For its villain outfit, a hanging toy robot carries a double harpoon gun low on its right side. It is decoration only: nothing moves or fires, but pupils will pull it off (40 N at most) and plug it in again. Build 30 a year.

The datum is the mouth of a socket in the frame's side. The socket is 6.3 mm in diameter and runs straight in. You may use 12 mm of its depth, as another decoration enters from the far side. The frame's face there is 10 mm high, with the socket at mid-height.

A battery box stands out 6.9 mm from that face, starting 21.6 mm behind the socket's axis. To fit the storage box, nothing may reach more than 50 mm ahead of the axis or 27 mm out from the face.

The peg and the slender spears are what break first. Both lie level, at right angles to each other, so I print the gun upright on supports in black PLA. The fine layers then run along both.

A 22.2 mm drum forms the body, held 3 mm off the frame by a 9 mm shoulder that fits the 10 mm face. Two 9.6 mm barrels lie one above the other, joined by a tube between them. Their barbed spearheads end 40 mm ahead of the socket in tips about 1 mm across. The tail fin stops 17 mm behind the axis, 4.6 mm short of the battery box.

The solid peg is 6.09 mm in diameter and 11 mm long. It has a flat underneath for the support's mark and a crush rib on each side, so it holds without a tight fit. A hard fall may still break the gun.

The model, in build123d:

```python
"""Right gun. Drum on the x axis, peg toward +x, spears toward -y, z up.
Origin: the middle of the drum. The socket's mouth, the brief's datum, is at x = 6.8."""

from build123d import *

BEVEL = 0.5
LEAD_IN = 0.3
SCAR_FLAT = 0.5             # under a pin that is printed lying, so that the mark of its support stays out of the fit
CRUSH, GRIP_W, GRIP_H, GRIP_RAMP = 0.05, 0.4, 0.3, 0.8                 # a rib's overlap, crest, height and lead-in
PEG_GRIP, PEG_RAMP, PEG_GRIP_AT = 0.8, 3, 6.5                          # length of a rib's crest, of each ramp, and its middle from the shoulder
BODY_W = 24.4
SOCKET_D, PEG_D = 6.3, 6.09
PEG_L = 11
GUN_X = 19
DRUM_D, DRUM_T = 22.2, 7.6
BARREL_D, BARREL_PITCH, BARREL_FROM, BARREL_TO = 9.6, 10.8, 10, 21.3
MUZZLE = ((7.4, 22.8), (5.2, 24.3), (4, 27))      # diameter, end
SPEAR_BARB, SPEAR_TIP, SPEAR_H, SPEAR_T = 28.2, 40, 8.8, 4.2
SPEAR = ((25.8, 0.42, 0.8), (SPEAR_BARB, 1, 1), (32, 0.78, 0.92), (36, 0.46, 0.62), (SPEAR_TIP, 0.12, 0.3))   # place, share of height, of thickness
BREECH_D, WEB_D, WEB_TO = 6.6, 6.8, 25.2
FIN_T, FIN_L, FIN_TOP = 4.6, 17, 10.6
LOW = (Align.CENTER, Align.CENTER, Align.MIN)


def across(x):
    """A sketch plane square to the x axis: its own axes are y and z."""
    return Plane.YZ.offset(x)


def level(z):
    return Plane.XY.offset(z)


def turned(profile):
    """A solid of revolution about z through (radius, z) corners."""
    with BuildPart() as part:
        with BuildSketch(Plane.XZ):
            Polygon(*profile, align=None)
        revolve(axis=Axis.Z)
    return part.part


def crush_rib(d, land, way, ramp=GRIP_RAMP):
    """A rib on +x, with sloping flanks and a ramp at each end, that grips a diameter d about z.
    Way 1 stands out of a peg, -1 into a bore"""
    crest = d / 2 + way * CRUSH
    root, half = crest - way * GRIP_H, GRIP_W / 2 + GRIP_H
    with BuildPart() as rib:
        add(turned([(root, -land / 2 - ramp), (crest, -land / 2), (crest, land / 2), (root, land / 2 + ramp)]))
        with BuildSketch():
            Polygon((crest + way * GRIP_W / 2, 0), (root, way * half), (root, -way * half), align=None)
        extrude(amount=land + ramp, both=True, mode=Mode.INTERSECT)
    return rib.part


def scar_flat(d, start, end):
    """What a lying pin along z loses on its underside, which is +x."""
    return Solid.make_box(d, 2 * d, end - start, Plane((d / 2 - SCAR_FLAT, -d, start)))


def peg(grip):
    """A solid accessory peg, printed lying with +x down, with a crush rib on each side"""
    r = PEG_D / 2
    with BuildPart() as stub:
        add(turned([(0, 0), (r + LEAD_IN, 0), (r, LEAD_IN), (r, PEG_L - 2 * BEVEL), (r - BEVEL, PEG_L), (0, PEG_L)]))
        add(scar_flat(PEG_D, LEAD_IN, PEG_L), mode=Mode.SUBTRACT)
        with Locations((0, 0, PEG_GRIP_AT)), PolarLocations(0, 2, 90):
            add(crush_rib(SOCKET_D, grip, 1, PEG_RAMP))
    return stub.part


def oval(a, b):
    with BuildSketch() as section:
        Ellipse(a, b)
    return section.sketch


def spearhead():
    """A flat barbed head along z, lens-shaped in section."""
    sections = [level(z) * oval(t * SPEAR_T / 2, h * SPEAR_H / 2) for z, h, t in SPEAR]
    with BuildPart() as head:
        loft(sections[:2])
        loft(sections[1:])
    return head.part


stand_off = GUN_X - BODY_W / 2
steps = [(BARREL_D, BARREL_TO), *MUZZLE]
barrel = [(0, 4), (BREECH_D / 2, 4), (BREECH_D / 2, BARREL_FROM), (BARREL_D / 2 - 0.6, BARREL_FROM), (BARREL_D / 2, BARREL_FROM + 0.6)]
for (d, end), (next_d, _) in zip(steps, [*MUZZLE, (0, 0)]):
    barrel += [(d / 2, end - 0.3), (d / 2 - 0.3, end), (next_d / 2, end)]
with BuildPart() as gun:
    with BuildSketch(Plane.YZ):
        Circle(DRUM_D / 2)
    extrude(amount=DRUM_T / 2, both=True)
    chamfer(gun.edges().filter_by(GeomType.CIRCLE), 0.5)

    # Outer face: a raised ring round a sunk hub
    with Locations(across(-DRUM_T / 2)):
        add(turned([(3.4, 0), (3.8, -0.8), (4.8, -0.8), (5.4, 0)]))
        Cylinder(3.2, 0.6, align=LOW, mode=Mode.SUBTRACT)

    # Tail fin
    with BuildSketch(Plane.YZ):
        Polygon((0, 0), (DRUM_D / 2 - 1, 1.5), (FIN_L, FIN_TOP - 1), (FIN_L, FIN_TOP), (0, FIN_TOP), align=None)
    extrude(amount=FIN_T / 2, both=True)

    # Two barrels with their spears, and the tube that joins them
    with Locations(*[Location((0, 0, s * BARREL_PITCH / 2), (90, 0, 0)) for s in (-1, 1)]):
        add(turned(barrel))
        add(spearhead())
    with Locations(Rotation(90, 0, 0)):
        add(turned([(0, 6), (WEB_D / 2, 6), (WEB_D / 2, WEB_TO - 1.8), (WEB_D / 2 - 1.2, WEB_TO), (0, WEB_TO)]))

    # Shoulder and peg for the base's side socket
    with Locations(Rotation(0, 90, 0)):
        Cylinder(4.5, stand_off, align=LOW)
        with Locations((0, 0, stand_off)):
            add(peg(PEG_GRIP))

result = gun.part
```
